- Datum: centre of the panel's back; x along the rack, y up, z forwards.
- Job: front of a 2U fan panel. It holds the unit in the rack and lets air in.
- Rack: 482.6 x 88.1 mm outline, M5 or M6 screws at 465.1 x 76.2 mm, 450 mm opening between posts.
- Housing behind: 442 x 83.8 mm, rims at z = 0, M3 threads in its long sides at x = 0 and ±195, z = -4.2.
- Fans: 76.4 mm bores at x = ±96 and ±177.5; rotors 9.3 mm behind z = 0. No 8 mm rod may reach them.
- Button: 15 mm, at (0, 7), with an 18 mm shoulder that stops on the panel's back. Knob: 13 mm, at (0, -16.5).
- Light guide: 3.9 mm pins, 1 mm high, at (±20, 7); light leaves at (±60.5, -0.5) and (±60.5, 12.2).
- Load: 100 N on the middle. Earth path from housing to posts.
- Yearly need: 3,000.

A 6061-T6 extrusion gives a 2.3 mm face and two 1.8 x 10 mm legs in one piece, with crisp 0.4 mm edges. The legs lap the housing with 0.35 mm a side and take six countersunk screws from the edges, so the front stays clear. They are milled off beyond x = ±221.5, which lets the ears lie flat on the posts.

Slots of 4.5 mm at 9 mm pitch stop the rod and leave half the field open. Nine run lengthwise at each end. Six slanted ones fill the rest toward the solid middle, and the light leaves through the third and fourth. Between housing screw and rack screw, even without the legs, the bars see only 50 N x 37.6 mm / 42 mm³ = 45 MPa.

The button's hole is 16 mm, so its shoulder laps 1 mm all round. The knob's is 14.5 mm. Two blind holes, 4 mm wide and 1.2 mm deep, locate the light guide without showing. The face is anodised black, with bare countersinks and ear backs for the earth path.

The part in FreeCAD (millimetres):

```python
"""Faceplate."""

import math
import FreeCAD as App
import Part
from FreeCAD import Vector

PANEL_L, PANEL_W = 482.6, 88.1
RACK_PITCH, RACK_SLOT = (465.1, 76.2), (10.5, 6.8)
FACE_T, CORNER_R, PROFILE_R = 2.3, 1, 0.4
LEG_T, LEG_H, LEG_L = 1.8, 10, 443
VENT_W, VENT_PITCH = 4.5, 9
VENT_R = 1  # the cutter's radius in the corners
VENT_ROWS, SLANT_ROWS, SLANT = 9, 6, 45
VENT_INNER, VENT_SPLIT, VENT_OUTER = 58, 96, 219  # along the centre line: slanted slots, then lengthwise ones
VENT_Y = ((VENT_ROWS - 1) * VENT_PITCH + VENT_W) / 2
GROOVES, GROOVE_W, GROOVE_DEEP = 3, 2.3, 0.5
CASE_SCREW_X, CASE_SCREW_DROP = (-195, 0, 195), 6.5  # below the front
M3_CLEAR = 3.4
M3_SINK = 6.3
DIAL_R, DIAL_ARC = 9.5, (20, 40)  # the knob's scale: a stroke on each side, its start and its angle
BUTTON_Y = 7
BUTTON_HOLE = 16
KNOB_Y = -16.5
KNOB_HOLE = 14.5
MARK_W = 1
MARK_DEEP = 0.3
GUIDE_PINS, GUIDE_HOLE, GUIDE_DEEP = [(-20, BUTTON_Y), (20, BUTTON_Y)], 4, 1.2  # blind holes in the face locate it

X_AXIS, Z_AXIS = Vector(1, 0, 0), Vector(0, 0, 1)


def prism(points, direction):
    return Part.Face(Part.makePolygon(points + points[:1])).extrude(direction)


def fillet_along(shape, axis, radius):
    """Rounds the straight edges that run along the axis."""
    edges = [
        e for e in shape.Edges
        if (e.Vertexes[-1].Point - e.Vertexes[0].Point).cross(axis).Length < 1e-6
    ]
    return shape.makeFillet(radius, edges)


def mirrored(shape):
    return shape.mirror(Vector(0, 0, 0), X_AXIS)


def slant_x(y, inward=0):
    """x at y of the slanted line on which the lengthwise slots end, moved square to itself toward the middle."""
    return VENT_SPLIT + y / math.tan(math.radians(SLANT)) - inward / math.sin(math.radians(SLANT))


def slant_band(inward, width, z=0):
    return [
        Vector(slant_x(y, d), y, z)
        for y, d in ((-VENT_Y, inward + width), (-VENT_Y, inward), (VENT_Y, inward), (VENT_Y, inward + width))
    ]


def vent_cutter():
    """The right half's slots."""
    slots = []
    clip = Part.makeBox(PANEL_L, PANEL_W, 2 * LEG_H, Vector(VENT_INNER, -PANEL_W / 2, -LEG_H))
    for k in range(SLANT_ROWS):
        band = prism(slant_band((k + 1) * VENT_PITCH - VENT_W, VENT_W), Vector(0, 0, FACE_T))
        slots.append(fillet_along(band.common(clip), Z_AXIS, VENT_R))
    for k in range(VENT_ROWS):
        low = k * VENT_PITCH - VENT_Y
        high = low + VENT_W
        points = [
            Vector(slant_x(low), low, 0),
            Vector(VENT_OUTER, low, 0),
            Vector(VENT_OUTER, high, 0),
            Vector(slant_x(high), high, 0),
        ]
        slots.append(fillet_along(prism(points, Vector(0, 0, FACE_T)), Z_AXIS, VENT_R))
    return Part.makeCompound([solid for slot in slots for solid in slot.Solids])


def groove_cutter():
    """The right half's grooves, which run on from the inner edges of the long slanted slots."""
    grooves = []
    clip_x = VENT_INNER + VENT_PITCH
    clip = Part.makeBox(2 * clip_x, PANEL_W, 2 * LEG_H, Vector(-clip_x, -PANEL_W / 2, -LEG_H))
    for k in range(GROOVES):
        band = prism(
            slant_band((k + 1) * VENT_PITCH - GROOVE_W, GROOVE_W, FACE_T - GROOVE_DEEP), Vector(0, 0, GROOVE_DEEP)
        )
        grooves.append(fillet_along(band.common(clip), Z_AXIS, VENT_R))
    return Part.makeCompound([solid for groove in grooves for solid in groove.Solids])


def channel_outline():
    """The extruded section as (y, z); the face's back is z = 0."""
    outer, inner = PANEL_W / 2, PANEL_W / 2 - LEG_T
    half = [(inner, 0), (inner, -LEG_H), (outer, -LEG_H), (outer, FACE_T)]
    return half + [(-y, z) for y, z in reversed(half)]


def rack_slot(x, y):
    length, width = RACK_SLOT
    r = width / 2
    dx = length / 2 - r
    a, b = Vector(x - dx, y - r, 0), Vector(x + dx, y - r, 0)
    c, d = Vector(x + dx, y + r, 0), Vector(x - dx, y + r, 0)
    wire = Part.Wire([
        Part.LineSegment(a, b).toShape(),
        Part.Arc(b, Vector(x + dx + r, y, 0), c).toShape(),
        Part.LineSegment(c, d).toShape(),
        Part.Arc(d, Vector(x - dx - r, y, 0), a).toShape(),
    ])
    return Part.Face(wire).extrude(Vector(0, 0, FACE_T))


def dial_point(radius, angle):
    return Vector(radius * math.cos(math.radians(angle)), radius * math.sin(math.radians(angle)), 0)


def dial_cutter(start):
    """The stroke of the knob's scale that starts at this angle; it stands proud of the face."""
    end = start + DIAL_ARC[1]
    middle = (start + end) / 2
    inner, outer = DIAL_R - MARK_W / 2, DIAL_R + MARK_W / 2
    centre = Vector(0, KNOB_Y, FACE_T - MARK_DEEP)
    points = [
        centre + p
        for p in (
            dial_point(outer, start),
            dial_point(outer, middle),
            dial_point(outer, end),
            dial_point(DIAL_R, end) + dial_point(MARK_W / 2, end + 90),
            dial_point(inner, end),
            dial_point(inner, middle),
            dial_point(inner, start),
            dial_point(DIAL_R, start) + dial_point(MARK_W / 2, start - 90),
        )
    ]
    arcs = [Part.Arc(points[i], points[i + 1], points[(i + 2) % 8]).toShape() for i in (0, 2, 4, 6)]
    return Part.Face(Part.Wire(arcs)).extrude(Vector(0, 0, 2 * MARK_DEEP))


plate = prism([Vector(-PANEL_L / 2, y, z) for y, z in channel_outline()], Vector(PANEL_L, 0, 0))
plate = fillet_along(plate, X_AXIS, PROFILE_R)
blank = Part.makeBox(PANEL_L, PANEL_W, 2 * LEG_H, Vector(-PANEL_L / 2, -PANEL_W / 2, -LEG_H))
plate = plate.common(fillet_along(blank, Z_AXIS, CORNER_R))

# the legs stop short of the ears
ear_l = (PANEL_L - LEG_L) / 2
for x in (-PANEL_L / 2, LEG_L / 2):
    plate = plate.cut(Part.makeBox(ear_l, PANEL_W, LEG_H, Vector(x, -PANEL_W / 2, -LEG_H)))
plate = plate.removeSplitter()

for cutter in (vent_cutter(), groove_cutter()):
    plate = plate.cut(cutter).cut(mirrored(cutter))

for x in (-RACK_PITCH[0] / 2, RACK_PITCH[0] / 2):
    for y in (-RACK_PITCH[1] / 2, RACK_PITCH[1] / 2):
        plate = plate.cut(rack_slot(x, y))
plate = plate.cut(Part.makeCylinder(BUTTON_HOLE / 2, FACE_T, Vector(0, BUTTON_Y, 0)))
plate = plate.cut(Part.makeCylinder(KNOB_HOLE / 2, FACE_T, Vector(0, KNOB_Y, 0)))

for start in (DIAL_ARC[0], 180 - sum(DIAL_ARC)):
    plate = plate.cut(dial_cutter(start))

for x, y in GUIDE_PINS:
    plate = plate.cut(Part.makeCylinder(GUIDE_HOLE / 2, GUIDE_DEEP, Vector(x, y, 0)))

for side in (-1, 1):
    inward = Vector(0, -side, 0)
    for x in CASE_SCREW_X:
        point = Vector(x, side * PANEL_W / 2, FACE_T - CASE_SCREW_DROP)
        hole = Part.makeCylinder(M3_CLEAR / 2, LEG_T + 1, point, inward)
        sink = Part.makeCone(M3_SINK / 2, M3_CLEAR / 2, (M3_SINK - M3_CLEAR) / 2, point, inward)
        plate = plate.cut(hole.fuse(sink))

result = plate.removeSplitter()
Part.show(result)
```
